- Carries current through the wall of a plug socket on a wiper gearbox.
- Datum: the wall's outer face, positive towards the plug.
- Wall: glass-filled nylon, 4 mm thick, with a 1.485 mm hole.
- Plug side: a receptacle for 1.5 mm round pins that needs 8 mm of contact. The socket's mouth is at 19.5 mm, and the pin must end well inside it.
- Inner side: a wire or a spring's tag with a 1.8 mm hole, soldered on at about -8.5 mm.
- Neighbouring pins are 5 mm away.
- 5 A in running, 25 A for moments in a stall.
- Pushed inward each time the plug is fitted, and pulled outward each time it is taken off.
- Damp, up to 80 C.
- Five in each unit: 1,000,000 a year.

A million a year of a small round part points to cold heading from wire. Brass heads well, conducts well and takes solder; 3 micrometres of tin over 2.5 of nickel keep both ends clean and solderable in the damp. Without the nickel, the brass's zinc would creep through the tin and spoil its soldering.

The pin is 1.5 mm round to suit the receptacle and 21 mm long, from -10.5 to 10.5 mm. That gives the plug its length of contact and leaves the tip 9 mm inside the mouth, out of harm's way. At 5 A its 1.77 mm2 carries 2.8 A/mm2.

It is pressed in from the plug side, 0.015 mm tight in the hole. That alone can't be trusted to hold it when the plug is pulled off: a moulded hole can easily come out 0.03 mm wide, which would leave the pull to the solder joint. So the pin is knurled on the first 3 mm inward of the collar, 1.6 mm across the crests, which is still 0.085 mm more than such a hole. Its twelve crests run straight, so the heading die can form them, and they rise over 0.3 mm at their inner end, so that they press into the nylon and don't shave it away. A collar 2.7 mm across and 0.8 thick stops on the wall's outer face, so the push of the plug ends on the wall and not on the solder joint. Neighbouring collars stay 2.3 mm apart. The tip tapers over 0.8 mm to find the receptacle, and the inner end has a small taper to start it in the wall.

CAD program (FreeCAD, mm):

```python
"""Connector pin, along z. The wall's outer face is at z = 47.5, and the plug comes from +z. A knurl holds it in the wall."""

import FreeCAD as App
import Part
from FreeCAD import Vector

BULKHEAD_Y = (43.5, 47.5)
PIN_D = 1.5
PIN_Y = (37, 58)
KNURL_D, KNURL_L, KNURL_LEAD, CREST_W = 1.6, 3, 0.3, 0.1  # across the crests; inward of the collar


def pin_profile():
    r, collar = PIN_D / 2, BULKHEAD_Y[1]
    return [
        (0, PIN_Y[0]),
        (r - 0.2, PIN_Y[0]),
        (r, PIN_Y[0] + 0.4),
        (r, collar),
        (r + 0.6, collar),
        (r + 0.6, collar + 0.8),
        (r, collar + 0.8),
        (r, PIN_Y[1] - 0.8),
        (r - 0.35, PIN_Y[1]),
        (0, PIN_Y[1]),
    ]


def crest_profile():
    """A bar through the pin, whose two edges stand out as crests. Its inner end lies buried in the pin."""
    crest, rise, end = KNURL_D / 2, KNURL_D - PIN_D, BULKHEAD_Y[1] - KNURL_L
    half = [(crest, BULKHEAD_Y[1]), (crest, end + KNURL_LEAD), (crest - rise, end - KNURL_LEAD)]
    return half + [(-x, z) for x, z in half[::-1]]


def xz_face(profile, y=0):
    points = [Vector(x, y, z) for x, z in profile]
    return Part.Face(Part.makePolygon(points + points[:1]))


result = xz_face(pin_profile()).revolve(Vector(0, 0, 0), Vector(0, 0, 1), 360)

crests = xz_face(crest_profile(), -CREST_W / 2).extrude(Vector(0, CREST_W, 0))
for turn in range(0, 180, 30):
    result = result.fuse(crests.rotated(Vector(0, 0, 0), Vector(0, 0, 1), turn))
result = result.removeSplitter()

Part.show(result)
```
